- An upright that joins a slide's end plate to the small shelf under its cover. Four per slide, 1,200 a year.
- Datum (mm): x inward from the end plate's inner face, height from the slide's underside.
- End plate: 3 thick, with a slot 4 wide from height 43 to 58.
- Shelf: from height 74 to 77, reaching x 18. Its corner has an open notch, 3.1 wide, from x 10.9 to 18.
- At the motor end, an M5 screw tip sticks out of the plate at height 69.6, up to x 7, in the upright's path.
- The base's wall and a moving plate both pass 2.5 outboard of the slot's centre plane.
- Carries the cover's screw clamping and knocks; indoors.

With 1,200 a year and a flat shape, laser-cut 3 mm S235 is the cheap answer. It also matches the plates it is tack-welded to. At 3 thick, centred in the slot and square, it stays 1 clear of the wall and the moving plate.

A 14.8 high tab fills the end plate's slot and sets the height. The edge bears on the plate from 41 to 63. Above 63 the cheek steps back to x 9, which leaves 2 beyond the motor screw's tip.

At height 74 a 2 wide shoulder carries the shelf. A 7 wide riser fills the shelf's notch and ends flush at 77, so the cover lies flat. The parts therefore set their own height and reach for welding, but not their place sideways. The slot leaves 0.5 on each side of the cheek and the notch is open outward, so a loose cheek can shift or lean toward the wall and the moving plate. The shelf is no guide either, as its own tabs have 0.5 play each way in the end plate. Centre the cheek in its slot with a 0.5 shim on each side, and clamp it square to the plate and the shelf, before tacking. The lower inner edge slopes from the foot to the full 18 reach.

The model, in build123d:

```python
"""Cheek. X runs inward from the end plate's inner face, Y is the height."""

from build123d import *

HEIGHT = 77
PLATE_T = 3
SLOT_Z = 50.5
SLOT_H = 15
TAB_PLAY = 0.2
LEDGE_L, RISER_L = 18, 7
CHEEK_FOOT, CHEEK_KNEE, CHEEK_NECK = (4, 41), 63, (9, 63)  # the neck clears the motor's screws

low, high, under = SLOT_Z - (SLOT_H - TAB_PLAY) / 2, SLOT_Z + (SLOT_H - TAB_PLAY) / 2, HEIGHT - PLATE_T
with BuildPart() as cheek:
    with BuildSketch():
        Polygon((-PLATE_T, low), (0, low), (0, CHEEK_FOOT[1]), CHEEK_FOOT, (LEDGE_L, CHEEK_KNEE), (LEDGE_L, HEIGHT), (LEDGE_L - RISER_L, HEIGHT),
                (LEDGE_L - RISER_L, under), (CHEEK_NECK[0], under), CHEEK_NECK, (0, CHEEK_NECK[1]), (0, high), (-PLATE_T, high), align=None)
    extrude(amount=PLATE_T)

result = cheek.part
```
